- A padded rest that holds a forearm on its edge, thumb up, in a tabletop hand trainer.
- Forearms 160 to 230 mm round under the strap, thicker toward the elbow; weight of forearm and hand 20 N.
- Datum: middle of the wrist end, on the face of the metal spine that carries the cuff.
- The spine is upright and flat, 25 mm wide at the wrist, widening to 40 mm, and falls 6.5 degrees toward the elbow. The table is 106 mm below the datum.
- Hook and loop tape, 110 x 25 x 1.5 mm, lies along the spine and begins 25 mm from the wrist end.
- A strap 55 mm wide goes round cuff and spine, centred 45 mm from the wrist end, and pulls the cuff shut.
- A helper lays the limp arm in from the front.
- It is worn against skin and washed often. 60 a year.

A limp arm can't be threaded through a tube, so the cuff is open in front: a flat back with an upper and a lower flap that the strap draws in. The flat back gives the tape its full area on the spine.

Both flaps curve to a 28 mm inside radius, which leaves 56 mm from back to front. The forearm thickens toward the elbow, so the flaps aren't parallel. The upper one falls by 3 degrees and the lower one by 10, and their axes part from 22 mm at the wrist to 39 mm at the elbow. Their mean fall is the spine's 6.5 degrees.

Foam 10 mm thick spreads the strap's pull, and the gap between the lips takes up differences between arms. A 160 mm arm leaves room for only 160 + 10π = 191 mm at mid-foam, so the upper flap is short, with a girth of 63 mm at the wrist and 70 mm at the elbow. Under the strap, back and flaps then measure 28 + 65 + 87 = 180 mm, and the lips stay 11 mm apart. With an upper flap 40 mm longer, they would butt on arms under 189 mm, and a small arm would lie loose. The wrist end measures 180 mm too, so a small arm can be 11 mm thinner there than under the strap. On a 230 mm arm 81 mm stay open, which the strap spans. At 138 mm long, the cuff supports the arm well to both sides of the strap. The lips' corners have a 14 mm radius, so that none digs in. It is cut flat from sheet, and the flaps are rolled warm over a former, which needs no mould.

CAD program (CadQuery, mm):

```python
"""Cuff. Origin in the middle of its wrist end, 39.5 in front of the datum on the spine's face: 38 to the cuff's back, and 1.5 of tape."""

from math import cos, radians, sin, tan
import cadquery as cq

CUFF_X, CUFF_L, CUFF_R, CUFF_T = -123, 138, 38, 10  # wrist end, length, outside radius, foam
UPPER_Z, UPPER_SLOPE, LOWER_Z, LOWER_SLOPE = 117, 3, 95, 10  # each flap's axis at the wrist, and its fall
UPPER_LIP, LOWER_LIP, LIP_R = ((2, 63), (0, 70)), ((0, 95), (-10, 70)), 14  # overhang and girth at wrist and elbow; the lips stay apart on an arm 160 round
SPINE_SLOPE = (UPPER_SLOPE + LOWER_SLOPE) / 2


def spine_z(x):
    """Height of the spine's middle line."""
    return (UPPER_Z + LOWER_Z) / 2 + (x - CUFF_X) * tan(radians(SPINE_SLOPE))


def flap_axis(way):
    """Frame of the upper (1) or lower (-1) flap in the cuff: x along its axis, toward the wrist."""
    z, slope = (UPPER_Z, UPPER_SLOPE) if way > 0 else (LOWER_Z, LOWER_SLOPE)
    return cq.Location((0, 0, z - spine_z(CUFF_X)), (0, -slope, 0))


def between_flaps(y):
    """The flat between the two flaps' axes."""
    ends = [(flap_axis(way) * cq.Location((x, 0, 0))).toTuple()[0] for way, x in ((1, 0), (1, -CUFF_L), (-1, -CUFF_L), (-1, 0))]
    return cq.Workplane("XZ", origin=(0, y, 0)).polyline([(p[0], p[2]) for p in ends]).close()


def flap(way, lip):
    """A flap of the flat blank, rolled about its axis; its cut edges stay square to the foam."""
    (wrist_over, wrist_girth), (elbow_over, elbow_girth) = lip
    blank = (
        cq.Sketch()
        .polygon([(0, 0), (wrist_over, wrist_girth), (elbow_over - CUFF_L, elbow_girth), (-CUFF_L, 0), (0, 0)])
        .vertices("not <Y")
        .fillet(LIP_R)
        .reset()
    )

    def rolled(edge, radius):
        spots = [(p.x, p.y / (CUFF_R - CUFF_T / 2)) for p in edge.positions([k / 16 for k in range(17)])]
        return cq.Edge.makeSpline([cq.Vector(x, radius * cos(a), way * radius * sin(a)) for x, a in spots], parameters=list(range(17)))

    knife = cq.Shell.makeShell(
        [cq.Face.makeRuledSurface(rolled(e, CUFF_R - CUFF_T - 1), rolled(e, CUFF_R + 1)) for e in blank.edges("not <Y").vals()]
    )
    tube = (
        cq.Workplane("XY")
        .center(-CUFF_L / 2, 0)
        .moveTo(0, CUFF_R - CUFF_T / 2)
        .rect(CUFF_L + 40, CUFF_T)
        .revolve(220, (0, 0, 0), (way, 0, 0))
    )
    pieces = tube.val().split(knife).Solids()
    return min(pieces, key=lambda s: s.BoundingBox().xlen).moved(flap_axis(way))


cuff = (
    between_flaps(CUFF_R)
    .extrude(CUFF_T)
    .union(cq.Workplane(obj=flap(1, UPPER_LIP)))
    .union(cq.Workplane(obj=flap(-1, LOWER_LIP)))
)

result = cuff
```
